A toy buggy needs a silver hood over its open nose frame. Measured with x to the tail from mid-wheelbase, y from the car's middle and z from the ground, four bosses 5.6 mm across carry it. They stand at x -70.5, y ±17 and x -84.5, y ±16.5, with faces at z 153.4, and take 2.6 x 8 screws from above. The frame's side plates lie between y 36.5 and 39. Their top edges rise in a straight line from z 140.4 at x -132 to z 149.5 at x -64.5. The bumper's bar crosses at x -148, and the hood must stay behind it. On top, an air scoop is held by two 2.6 x 8 screws from below, at x -88 and -82 on the middle line. A hand may press anywhere with 30 N. 50,000 a year.

All four bosses are at the rear, so the nose overhangs them by more than 50 mm. I let the frame help: the rim follows the slope of the side plates about 0.3 mm above them. A push on the nose closes that gap and lands on the plates instead of bending the hood at its screws.

It is a faceted ABS shell, 1.6 mm thick on top and 1.2 to 2.2 mm in the walls round it, 76.5 mm long and 82 mm wide. ABS moulds thin faces cleanly and takes the silver paint. The flat rear part rests on the bosses, with its top at z 155.

A middle panel raised by 0.5 mm gives the scoop a seat. Two short bosses below it give the scoop's screws a flat face; 2.6 mm of plastic lies under their heads, which leaves 5.4 mm of thread for the scoop. Vents and gills are cut straight down, so they need no side cores.

The part in build123d (millimetres):

```python
"""Hood."""

from functools import cache
from math import radians, tan
from build123d import *

SKIN = 1.6
DRAFT = 1.0
RIB_DRAFT = 0.6
BOSS_D = 5.6
CLEAR_D = 3.0
SIDES = (-1, 1)
UP = (0, 0, 1)
DOWN = (0, 0, -1)
HOOD_BASE, HOOD_RISE = (-133, 140.6), 0.135
HOOD_TOP = 155
HOOD_RIDGE = [(-134.5, 0, 146.3), (-132, 31.5, 146.2), (-88, 35.5, HOOD_TOP), (-69, 38, HOOD_TOP), (-66, 38.6, 153.6)]
HOOD_RIM = [(-142, 0), (-139, 30), (-134, 36.5), (-88, 40.5), (-65.5, 41)]
HOOD_SCREWS = [(x, side * y) for x, y in ((-70.5, 17), (-84.5, 16.5)) for side in SIDES]
HOOD_VENTS = [(-119, 22.3), (-110.5, 23.2), (-102, 24.2)]
HOOD_GILLS = [(-96.5 + 2 * k, 28.6) for k in range(3)]
HOOD_PANEL = [(-136, 15.8), (-126, 15.6), (-121, 11.8), (-92, 13), (-74, 12.6)]
SCOOP_SCREWS, SCOOP_SEAT = (-88, -82), 152.9


def drawn(outline):
    """Draws an outline in the sketch at hand; a third number rounds that corner."""
    face = Polygon(*[p[:2] for p in outline], align=None, mode=Mode.PRIVATE).face()
    for x, y, *radius in outline:
        if radius and radius[0]:
            face = face.fillet_2d(radius[0], [face.vertices().sort_by_distance((x, y, 0))[0]])
    add(face)


def rect(x0, x1, y0, y1, radius=0):
    (x0, x1), (y0, y1) = sorted((x0, x1)), sorted((y0, y1))
    return [(x0, y0, radius), (x1, y0, radius), (x1, y1, radius), (x0, y1, radius)]


def both_sides(half):
    """An outline from its half at +y."""
    return [*half, *[(x, -y, *rest) for x, y, *rest in reversed(half) if y]]


def level(z):
    return Plane.XY.offset(z)


def inset(outline, by):
    """The corners of the outline with each side moved inward."""
    points = [Vector(p[:2]) for p in outline]
    turn = 1 if sum(a.cross(b).Z for a, b in zip(points, points[1:] + points[:1])) > 0 else -1
    ways = [(b - a).normalized() for a, b in zip(points, points[1:] + points[:1])]
    return [point + Vector(0, 0, turn).cross(ways[k - 1] + ways[k]) * (by / (1 + ways[k - 1].dot(ways[k]))) for k, point in enumerate(points)]


def ruled(rings):
    """The solid between flat rings of corners, with flat faces."""
    rings = [[Vector(p) for p in ring] for ring in rings]
    faces = [rings[0], rings[-1]]
    for low, high in zip(rings, rings[1:]):
        for k in range(len(low)):
            a, b, c, d = low[k - 1], low[k], high[k], high[k - 1]
            faces += [(a, b, c, d)] if abs((b - a).cross(c - a).normalized().dot(d - a)) < 1e-8 else [(a, b, c), (a, c, d)]
    return Solid(Shell([Face(Wire.make_polygon(corners)) for corners in faces]))


def pad(plane, outline, height, draft=DRAFT, mode=Mode.ADD):
    """An outline drawn out of its plane (behind it, if height is negative), narrowing by draft."""
    if not draft:
        with BuildSketch(plane) as sketch:
            drawn(outline)
        extrude(sketch.sketch, height, mode=mode)
        return
    root = [plane.from_local_coords(p) for p in inset(outline, 0)]
    tip = [plane.offset(height).from_local_coords(p) for p in inset(outline, abs(height) * tan(radians(draft)))]
    solid = ruled([root, tip])
    for (_, _, *radius), low, high in zip(outline, root, tip):
        if radius and radius[0]:
            solid = solid.fillet(radius[0], [min(solid.edges(), key=lambda edge: (edge @ 0.5 - (low + high) / 2).length)])
    add(solid, mode=mode)


def pocket(plane, outline, depth, draft=DRAFT):
    pad(plane, outline, depth, draft, Mode.SUBTRACT)


def boss(at, way, d, length, draft=RIB_DRAFT, mode=Mode.ADD):
    """A round boss from its root; d holds at its tip."""
    low = (Align.CENTER, Align.CENTER, Align.MIN)
    with Locations(Plane(origin=at, z_dir=way)):
        if draft:
            Cone(d / 2 + length * tan(radians(draft)), d / 2, length, align=low, mode=mode)
        else:
            Cylinder(d / 2, length, align=low, mode=mode)


def hole(at, way, d, depth, draft=0):
    boss(at, way, d, depth, draft, Mode.SUBTRACT)


def crystal(half, mode=Mode.ADD):
    """A faceted solid from its corners at +y and their mirror images."""
    ConvexPolyhedron({(x, side * y, z) for x, y, z in half for side in SIDES}, mode=mode)


def hood_base(x):
    return HOOD_BASE[1] + HOOD_RISE * (x - HOOD_BASE[0])


@cache
def hood_body(wall=0.0):
    """The hood as a solid; with wall, the room under it."""
    inward = lambda x, y, more: (x + more * (1 if x < -100 else -1 if x > -80 else 0), max(y - more, 0))
    rim = [inward(x, y, (1.3 if x < -80 else 0.8) * wall) for x, y in HOOD_RIM]
    with BuildPart() as part:
        crystal([*[(*inward(x, y, 0.7 * wall), z - wall) for x, y, z in HOOD_RIDGE], *[(x, y, hood_base(x)) for x, y in rim]])
    return part.part


@cache
def hood_panel():
    """The hood's raised middle, on which the scoop sits."""
    with BuildPart() as part:
        with Locations((0, 0, 0.5)):
            add(hood_body())
        pad(level(HOOD_BASE[1] + 3), both_sides(HOOD_PANEL), 15, 0, Mode.INTERSECT)
    return part.part


with BuildPart() as part:
    add(hood_body())
    add(hood_panel())
    add(hood_body(SKIN), mode=Mode.SUBTRACT)
    for side in SIDES:
        for x, y in HOOD_VENTS:
            pocket(level(HOOD_BASE[1]), [(x - 1.1, side * y), (x + 1.1, side * y), (x + 4, side * (y + 7.6)), (x + 1.8, side * (y + 7.6))], 15, 0)
        pocket(level(HOOD_BASE[1]), rect(-72.4, -70.8, side * 22, side * 34), 15, 0)
        for x, y in HOOD_GILLS:
            (x0, _, z0), (x1, _, z1) = HOOD_RIDGE[1:3]
            floor = z1 + (x + 0.8 - x1) * (z1 - z0) / (x1 - x0) - 0.45
            pocket(level(floor), [(x - 0.5, side * y), (x + 0.5, side * y), (x + 2, side * (y + 4.8)), (x + 1, side * (y + 4.8))], 2, 0)
    for x, y in HOOD_SCREWS:
        hole((x, y, HOOD_TOP), DOWN, CLEAR_D, 2 * SKIN)
        hole((x, y, HOOD_TOP - SKIN), DOWN, BOSS_D + 0.3, 2.4)
    for x in SCOOP_SCREWS:
        boss((x, 0, SCOOP_SEAT + 1.5), DOWN, BOSS_D, 1.5, 0)
        hole((x, 0, SCOOP_SEAT), UP, CLEAR_D, 5)

result = part.part
```
